- Visible outer shell of the left clip-on module of a curtain motor; guides a sprung hook.
- Datum: x outward from the motor's middle plane, y rearward from its parting plane, z from its underside.
- Main unit: side face at x = 22.5.
- Inner plate: x = 22.7 to 24.1, closes the cover with six 1.7 mm screws.
- Slider: x = 24.3 to 28.7, stem y = 2.2 to 9.4, foot at z = 20, lifts 34. A fin 2.4 wide stands 1 out. Its head, x = 22.7 to 28.7 and y = 2.2 to 18, lies at z = 71.5 to 87 before it lifts. The hook's arm leaves upward and to the rear above z = 88.
- Two springs, 5.2 across, at x = 26.9, y = -6.8 and -1. Their guide's head, top at z = 92.3, pushes up with 16 to 31 N.
- Latches, front and rear: z = 57, 15 high, out to x = 27.8, travel 1.5. Rails at x = 24.2 to 25.6 stand 1.7 out above and below each. A spring 3.2 across, at x = 26.1, pushes each latch outward from a seat 10.8 from the parting plane.
- Hook: 18 N along the rod, at z = 139 to 173 as it lifts.
- Nothing beyond x = 39. Sunny window; 100,000 a year.

One piece has to be both the visible skin and the guide for everything that moves, which suits injection moulding in PC-ABS. Plain PC-ABS yellows in a sunny window, so the grade must be UV-stabilised. The wall is 1.6 mm and bulges to x = 32.5, enough for slider, fin and springs.

Guides, stops and the six screw bosses rise from the inside toward the plate, nearly all with draft. Ribs of 1.2 mm at the plate's end would be too thick for a visible skin: with draft they reach 1.37 at the root, 85% of the wall, and sink marks would show. So the ribs are at most 0.8 mm at the plate's end, which leaves at most 0.97 at the root, or 60%. Two walls, at y = -10.4 to -9.6 and 9.6 to 10.4, serve the slider on one side and a latch on the other. On the latch's side, ribs 0.4 mm high and 0.8 wide, running in x, hold the seat of the latch's spring and the latch's inner stop at 10.8. The bosses' walls, 1.4 to 1.5 mm, would sink too: a ring with a flat floor, cut 0.4 to 0.6 mm deep into the curved skin's inside round each foot, eases that. The first mouldings must show whether it is enough, and whether the small ribs, which thicken the walls' roots to 1.37 again over a width of 1 mm, leave no mark. Look first at the top boss, which joins a wall, and at the lowest, which joins a stop: there the plastic is 2.0 to 2.3 mm thick and fills part of the ring. The openings for arm and latches run out toward the seam, so parts are laid in from one side and the plate shuts them in.

The springs' load of up to 31 N meets a ledge just above their guide's head. A rib ties it to the horn that rises at the front. On the ledge's longest free length, 6.3 mm between wall and rib, one spring's 15.5 N makes a bending stress of 15.5 x 6.3 / 8 / 0.59 = 21 MPa, where PC-ABS yields at about 50. But the springs never rest, and in a warm window PC-ABS creeps well below its yield. The skin holds the ledge's outer edge too, which this sum leaves out; a cover kept warm under 31 N must show whether that is enough. Rails stand 0.2 mm off the slider's face, and the fin runs between them. Further ribs lie along the springs and keep them straight. Stops at z = 20 catch the slider's foot. Behind the horn the cover is cut away for the arm. Six shallow V grooves, 0.2 mm deep, are decoration.

CAD program (CadQuery, mm):

```python
"""Left cover, drawn as the right one and mirrored at the end: outward, the brief's x, is -X in the result."""

import math
import cadquery as cq

WIDTH, DEPTH, HEIGHT = 65, 51.6, 111.5
MID = 57  # height of the widest line, and of the latches
SEAM = 22.5  # half the width of the main unit
DRAFT = 0.7
SLOPE = math.tan(math.radians(DRAFT))
LEAN = math.tan(math.radians(1.2))  # draft of the top and the bottom
SKIN = [
    (0, DEPTH / 2, 0, HEIGHT, 5, 12),
    (12, 25.1, 0.6, 111, 4.6, 12),
    (SEAM, 23.5, 2.6, 109.3, 4.2, 12),
    (26, 22.7, 5.5, 106.5, 4.1, 9),
    (28, 21.9, 9.5, 103.5, 4, 8),
    (30, 20.3, 16, 98.5, 3.8, 6.5),
    (31.4, 17, 25, 91, 3.4, 5),
    (32.2, 10.5, 37, 79, 2.7, 3.2),
    (WIDTH / 2, 1.5, 54, 60, 2, 2),
]
RIB = 0.8  # half the cover's wall, against sink marks
SEAT_H = 0.4  # small ribs on which the latches and their springs rest
SINK_RING = 0.4  # least depth of the rings round the bosses' feet: their floors are flat, and the skin curves away
PLAY = 0.2  # between mouldings that slide
SMALL_D = 1.7
SMALL_PILOT_D = 1.3
RIM, COVER_WALL = SEAM + 0.1, 1.6
NOTCH_Y, NOTCH_Z, NOTCH_R, SLOT_Z = -2, 96.5, 2.5, 88
GROOVE_W, GROOVE_DEPTH = 1, 0.2
GROOVES = [
    [(-14.5, 98.5), (-7.2, 86.5), (-2.4, 71), (-0.8, 56), (-3.6, 36.5), (-7.5, 26.5), (-13, 17.3), (-18.7, 11.3)],
    [(-15.8, 96), (-9.3, 85.3), (-4.4, 71.5), (-2.7, 56), (-5.6, 37), (-10, 26.5), (-15.2, 18.8), (-19.8, 13.6)],
    [(-17, 93.5), (-11.5, 84), (-6.4, 72), (-4.6, 56), (-7.6, 37.5), (-12.5, 26.5), (-17.3, 20.4), (-20.7, 16.1)],
    [(12.3, 95.3), (9.1, 84), (6.7, 71), (5.6, 52)],
    [(13.9, 95.3), (10.8, 84), (8.4, 71), (7.4, 52)],
    [(15.5, 95.3), (12.5, 84), (10.1, 71), (9.2, 52)],
]
PLATE_X, PLATE_T = 22.7, 1.4
PLATE_BACK = PLATE_X + PLATE_T
PLATE_SCREWS = [(6, 17.3), *((s * 14.3, MID + k * 11.8) for s in (-1, 1) for k in (-1, 1)), (-12.4, 88)]  # four close round the latches
LEAD_IN = 0.8
LATCH_OUT = 27.8
LATCH_H = 15
LATCH_GAP = 0.3
LATCH_BACK, LATCH_SEAT, LATCH_TRAVEL = -12.3, -19.6, 1.5
LATCH_RAIL = 1.4
RAIL_H = 1.7
RAIL_FRONT = -20.6
LATCH_SPRING_D = 3.2
CHANNEL = LATCH_TRAVEL + LATCH_BACK  # outside of the spring channel's wall
STROKE = 34
FOOT_Z, FOOT_H, SPRING_TOP = 20, 4.5, 90.5
SPRING_X = 26.9
SPRINGS_Y = (-6.8, -1)
SPRING_D = 5.2
YOKE_Y = sum(SPRINGS_Y) / 2
YOKE_T = 1.8
FOOT_TOP, LEDGE_Z = FOOT_Z + FOOT_H, SPRING_TOP + YOKE_T
STEM_FRONT = 2.2
STEM_REAR = -CHANNEL - SEAT_H - RIB - PLAY
FIN_Y, FIN_W, FIN_H, FIN_BOTTOM, FIN_TOP = (STEM_FRONT + STEM_REAR) / 2, 2.4, 1, 27, 60  # foot and fin make a guide 40 long
SOCKET_T = 6
SOCKET_BOTTOM = 71.5
HOOK_X = PLATE_X + SOCKET_T / 2
SLIDER_OUT = HOOK_X + SOCKET_T / 2


def at_x(x):
    """Sketch in y, z; extrudes toward the right."""
    return cq.Workplane("YZ", origin=(x, 0, 0))


def at_y(y):
    """Sketch in x, z; extrudes toward the front."""
    return cq.Workplane("XZ", origin=(0, y, 0))


def block(x, length, y0, y1, z0, z1):
    """A block between limits in y and z that starts at x and widens with the draft; a negative length runs to the left."""
    w, h, grow = abs(y1 - y0), abs(z1 - z0), 2 * abs(length) * SLOPE
    return (
        cq.Workplane("YZ", origin=(x, (y0 + y1) / 2, (z0 + z1) / 2))
        .rect(w, h)
        .workplane(offset=length)
        .rect(w + grow, h + grow)
        .loft(ruled=True)
    )


def drafted(outline, length):
    """Any closed outline in y, z, extruded toward the right and widened with the draft, its corners kept sharp."""
    near = outline.val()
    far = near.offset2D(length * SLOPE, "intersection")[0].translate(cq.Vector(length, 0, 0))
    return cq.Solid.makeLoft([near, far], True)


def pin(d, length, y, z):
    """A drafted round that starts at d on the plate's back and grows toward the right, or shrinks if length is negative."""
    return cq.Solid.makeCone(d / 2, d / 2 + length * SLOPE, abs(length), cq.Vector(PLATE_BACK, y, z), cq.Vector(1, 0, 0))


def between(rows, count):
    """Rows at even steps, on curves that pass through the given ones and never overshoot them."""
    steps = [math.dist(a[:4], b[:4]) for a, b in zip(rows, rows[1:])]
    rates = [[(v - u) / h for u, v in zip(a, b)] for a, b, h in zip(rows, rows[1:], steps)]
    slopes = [rates[0], *([2 * p * q / (p + q) if p * q > 0 else 0 for p, q in zip(a, b)] for a, b in zip(rates, rates[1:])), rates[-1]]
    out = []
    for i in range(count):
        s, k = i * sum(steps) / (count - 1), 0
        while k < len(steps) - 1 and s > steps[k]:
            s, k = s - steps[k], k + 1
        t, h = s / steps[k], steps[k]
        weights = (1 + 2 * t) * (1 - t) ** 2, t * t * (3 - 2 * t), t * (1 - t) ** 2 * h, t * t * (t - 1) * h
        out.append([sum(w * v for w, v in zip(weights, four)) for four in zip(rows[k], rows[k + 1], slopes[k], slopes[k + 1])])
    return out


def inset(x, y, z, wall):
    """The point of the skin that lies one wall further in."""
    return cq.Vector(x * (1 - 2 * wall / WIDTH), y * (1 - 2 * wall / DEPTH), MID + (z - MID) * (1 - 2 * wall / HEIGHT))


def skin_section(row, wall):
    """The closed outline of one row of SKIN."""
    x, half, bottom, top, full, rear = row
    points = []
    for k in range(48):
        angle = math.radians(7.5 * k)
        c, s = math.cos(angle), math.sin(angle)
        n = rear if c > 0 and s > 0 else full
        r = (abs(c) ** n + abs(s) ** n) ** (-1 / n)
        y, high = half * r * c, top - MID if s > 0 else MID - bottom
        points.append(inset(x, y, MID + (high - LEAN * abs(y)) * r * s, wall))
    return cq.Wire.assembleEdges([cq.Edge.makeSpline(points, periodic=True, parameters=[float(k) for k in range(49)])])


def side_skin(wall):
    """The right end of the body, solid, one wall inside its skin."""
    return cq.Solid.makeLoft([skin_section(row, wall) for row in between(SKIN[1:], 24)])


def skin_point(skin, y, z):
    """The outermost point of a skin at y, z, and the normal there."""
    faces = skin.Faces()
    tip = max((f for f in faces if f.geomType() == "PLANE"), key=lambda f: f.Center().x)
    if tip.facesIntersectedByLine((0, y, z), (1, 0, 0)):
        return cq.Vector(tip.Center().x, y, z), cq.Vector(1, 0, 0)
    side = next(f for f in faces if f.geomType() != "PLANE")
    u, v = side.paramAt(cq.Vector(WIDTH / 2, y, z))
    step = 1e-5
    for _ in range(12):  # Newton's method, in the surface's own parameters
        normal, point = side.normalAt(u, v)
        dy, dz = y - point.y, z - point.z
        if math.hypot(dy, dz) < 1e-6:
            break
        along_u = (side.normalAt(u + step, v)[1] - point) * (1 / step)
        along_v = (side.normalAt(u, v + step)[1] - point) * (1 / step)
        det = along_u.y * along_v.z - along_u.z * along_v.y
        u += (dy * along_v.z - dz * along_v.y) / det
        v += (dz * along_u.y - dy * along_u.z) / det
    return point, normal


def cover_notch(wall=0):
    """What the cover leaves open behind its horn."""
    y, z, r = NOTCH_Y - wall + 0.2, NOTCH_Z - wall + 0.2, NOTCH_R + wall
    outline = (
        at_x(10)
        .moveTo(40, 125)
        .lineTo(y, 125)
        .lineTo(y, z + r)
        .tangentArcPoint((r, -r))
        .lineTo(40, z)
        .close()
    )
    return drafted(outline, 25)


def cover_openings():
    """The way out for slider and arm, and the notches of the two latches."""
    openings = block(SLIDER_OUT + PLAY, -10, STEM_FRONT - PLAY + 0.05, 35, SLOT_Z, NOTCH_Z + 5)
    half = LATCH_H / 2 + LATCH_GAP
    for s in (-1, 1):
        notch = (
            at_y(s * LATCH_SEAT)
            .polyline([
                (18, MID - half - 10 * SLOPE),
                (LATCH_OUT + LATCH_GAP, MID - half),
                (LATCH_OUT + LATCH_GAP, MID + half),
                (18, MID + half + 10 * SLOPE),
            ])
            .close()
            .extrude(s * 8)
            .edges("|Y and >X")
            .fillet(1 + LATCH_GAP)
        )
        openings = openings.union(notch)
    return openings


def cover_grooves(skin):
    """The decorative lines, as V-shaped cutters that dip into the skin and run out at both ends."""
    cutters = []
    for line in GROOVES:
        flat, sections = cq.Edge.makeSpline([cq.Vector(0, y, z) for y, z in line]), []
        for k in range(21):
            place = flat.positionAt(k / 20)
            point, normal = skin_point(skin, place.y, place.z)
            root = point - normal * (GROOVE_DEPTH if 0 < k < 20 else -0.1)
            across = normal.cross(flat.tangentAt(k / 20)).normalized()
            sides = [root + (normal * GROOVE_DEPTH + across * (s * GROOVE_W / 2)) * 1.7 for s in (-1, 1)]
            sections.append(cq.Wire.makePolygon([root, *sides], close=True))
        cutters.append(cq.Solid.makeLoft(sections))
    return cutters


def cover_ribs():
    """Guides and stops for slider, springs and latches, and the plate's bosses; all run on into the cover's wall."""
    inside, rail, guide = -CHANNEL - SEAT_H - RIB, LATCH_H / 2 + LATCH_GAP + 0.2, STEM_FRONT - PLAY
    back = inside + RIB  # the two walls' faces toward the latches
    floor, ceiling, ledge = FOOT_Z - 0.05, NOTCH_Z - 0.8, LEDGE_Z + 0.05
    boss_y, boss_z = PLATE_SCREWS[-1]

    ribs = block(PLATE_BACK, 9, -back, -inside, FOOT_Z + 1, ledge + RIB)
    limits = [
        (boss_y, boss_y + 2.4, boss_z - 1.4, boss_z + 1.4),  # joins the top boss to this wall, with no sharp gap
        (inside, back, floor - RIB, SOCKET_BOTTOM - 0.5),
        (guide, back, floor - RIB, floor),  # lower stops, under the stem and between the springs
        (YOKE_Y - 0.6, YOKE_Y - 0.6 + RIB, floor - 4, floor),
        (NOTCH_Y - 0.5 - RIB, NOTCH_Y - 0.5, ledge, NOTCH_Z + 1),  # ties the ledge to the horn
    ]
    for s in (-1, 1):
        for k in (-1, 1):
            limits.append((s * -RAIL_FRONT, s * 24, MID + k * rail, MID + k * (rail + RIB)))  # the latches' outer stops
            for z in (LATCH_SPRING_D / 2 - 0.5, LATCH_H / 2 - 1.1):  # small ribs: the spring's seat, and the latch's inner stop
                limits.append((s * (inside + RIB / 2), s * -CHANNEL, MID + k * z, MID + k * (z + RIB)))
    for limit in limits:
        ribs = ribs.add(block(PLATE_BACK, 9, *limit))
    over_springs = at_x(PLATE_BACK).polyline([
        (-back, ledge),
        (guide - LEAD_IN, ledge),
        (guide, ledge + LEAD_IN),
        (guide, ceiling),
        (guide - RIB, ceiling),
        (guide - RIB, ledge + 1.4 * RIB),
        (guide - 1.4 * RIB, ledge + RIB),
        (-back, ledge + RIB),
    ]).close()  # the ledge over the spring guide
    ribs = ribs.add(drafted(over_springs, 9)).combine()

    for s in (-1, 1):
        for k in (-1, 1):  # the latch's rails pass through the channel's wall
            ribs = ribs.cut(block(PLATE_BACK + LATCH_RAIL + 0.3, -3, s * (CHANNEL - 0.5), s * (0.5 - inside),
                                  MID + k * (LATCH_H / 2 - 0.1), MID + k * (LATCH_H / 2 + RAIL_H + PLAY)))
        lead_in = (  # lead-in for the latch spring
            cq.Workplane("XY", origin=(0, 0, MID))
            .polyline([
                (PLATE_BACK - 1, s * (CHANNEL + 1.1)),
                (PLATE_BACK - 1, s * (CHANNEL - 0.3)),
                (PLATE_BACK + 1.8, s * (CHANNEL - 0.3)),
            ])
            .close()
            .extrude(LATCH_SPRING_D / 2 + 2 * PLAY, both=True)
        )
        ribs = ribs.cut(lead_in)

    for s in (-1, 1):  # the slider bears on these rails, and its fin runs between them
        ribs = ribs.add(block(SLIDER_OUT + PLAY, 5, FIN_Y + s * (FIN_W / 2 + PLAY), FIN_Y + s * (FIN_W / 2 + PLAY + RIB),
                              FOOT_TOP, ceiling - 0.3))
    for y in SPRINGS_Y:  # ribs that keep the springs straight
        low, high = FOOT_TOP + 5, SPRING_TOP - 3
        ribs = ribs.add(at_x(SPRING_X + SPRING_D / 2 + PLAY).center(y, (low + high) / 2).rect(RIB, high - low).extrude(4))
    for s in (-1, 1):
        for k in (-1, 1):
            # the latch's rails run between these and the plate
            ribs = ribs.add(block(PLATE_BACK + LATCH_RAIL + 0.3, 7, s * (CHANNEL + 0.5), s * (RAIL_FRONT - 0.5),
                                  MID + k * (rail + 0.1), MID + k * (rail + RIB - 0.1)))
            # pocket for the latch spring
            ribs = ribs.add(block(PLATE_BACK + 0.6, 8, s * (CHANNEL + 0.5), s * (CHANNEL - 3),
                                  MID + k * (LATCH_SPRING_D / 2 + PLAY), MID + k * (LATCH_SPRING_D / 2 + PLAY + RIB)))
    for y, z in PLATE_SCREWS:
        ribs = ribs.add(pin(2.4 * SMALL_D, 9, y, z))
    return ribs.combine()


def fin_room():
    """The room that the slider's fin, with its sloping ends, needs up to the top of its stroke."""
    out, top = SLIDER_OUT + FIN_H + PLAY, FIN_TOP + STROKE + PLAY
    return (
        at_y(FIN_Y)
        .polyline([
            (SLIDER_OUT - 0.5, FIN_BOTTOM - 1),
            (out, FIN_BOTTOM + 0.5),
            (out, top - 0.4),
            (out - 0.4, top),
            (SLIDER_OUT - 0.5, top + 0.05),
        ])
        .close()
        .extrude(FIN_W / 2 + PLAY / 2, both=True)
    )


def boss_rings(skin):
    """What is cut from the skin's inside round the bosses' feet, against sink marks; the bosses then fill the middle."""
    rings = []
    for y, z in PLATE_SCREWS:
        point, normal = skin_point(skin, y, z)
        floor = cq.Plane(origin=point + normal * SINK_RING, normal=normal * -1)
        below = cq.Workplane(floor).rect(40, 40).extrude(40)  # a flat floor
        rings.append(cq.Workplane(obj=pin(2.4 * SMALL_D + 1.2, -9, y, z)).intersect(below))
    return rings


def make_right_cover():
    outer, inner = side_skin(0), side_skin(COVER_WALL)

    # the hollow, with the ribs left standing in it
    cutters = cover_openings().union(fin_room())
    for ring in boss_rings(inner):
        cutters = cutters.union(ring)
    room = cq.Workplane(obj=inner).cut(cover_notch(COVER_WALL)).union(cutters).cut(cover_ribs())

    beyond_rim = cq.Workplane("XY", origin=(RIM, 0, -10)).box(20, 80, 140, centered=(False, True, False))
    cover = cq.Workplane(obj=outer).intersect(beyond_rim)
    for groove in cover_grooves(outer):
        cover = cover.cut(groove)
    cover = cover.cut(cover_notch()).cut(room)
    pilots = [pin(SMALL_PILOT_D + 0.05, -4.4 if z < FOOT_Z else -5.4, y, z) for y, z in PLATE_SCREWS]
    return cover.cut(cq.Compound.makeCompound(pilots))


result = make_right_cover().mirror("YZ")
```
